A lifting actuator hangs by a 20 mm wide eye in the middle of a 10 mm pin, which crosses between two steel walls 114.4 mm apart through 10.1 mm holes. Something on each side must keep the eye central while it turns a few degrees on the pin; it carries only slight side forces, in damp air, and 12,000 are needed a year.

The gap on each side is 57.2 - 10 = 47.2 mm. A plain sleeve 46.8 mm long fills it with 0.4 mm of play, so the eye can turn without rubbing hard.

I saw it from 14 x 1.8 mm tube in 304 stainless and tumble off the burrs. The 10.4 mm bore slips over the pin, and the 14 mm outside overlaps the wall's hole by about 2 mm all round, so the sleeve cannot creep into it. Stainless needs no coating, which would eat into the play.

The model, in build123d:

```python
"""Head spacer."""

from build123d import *

CHEEK_X, LINK_X = 51, 57.2  # from the middle of an eye to the wall on each side: at the actuator's lower end, and here at its upper end
EYE_HALF = 10
ADD = Mode.ADD


def outline(corners):
    """A sketch of a polygon of (u, v) or (u, v, corner radius)."""
    with BuildSketch() as sketch:
        Polygon(*[c[:2] for c in corners], align=None)
        for u, v, radius in [c for c in corners if len(c) > 2 and c[2]]:
            fillet(sketch.vertices().sort_by_distance((u, v, 0))[0], radius)
    return sketch.face()


def box(u0, u1, v0, v1, radius=0):
    return [(u0, v0, radius), (u1, v0, radius), (u1, v1, radius), (u0, v1, radius)]


def turned(profile, mode=ADD):
    """Revolves an outline of (radius, height) about z."""
    return revolve(Plane.XZ * outline(profile), Axis.Z, mode=mode)


def coil(outer, wire, fitted):
    with BuildPart() as spring:
        turned(box(outer / 2 - wire, outer / 2, 0, fitted))
    return spring.part


SPACER_TUBE, SPACERS = (14, 1.8), {"rod": CHEEK_X - EYE_HALF - 0.4, "head": LINK_X - EYE_HALF - 0.4}

result = coil(*SPACER_TUBE, SPACERS['head'])
```
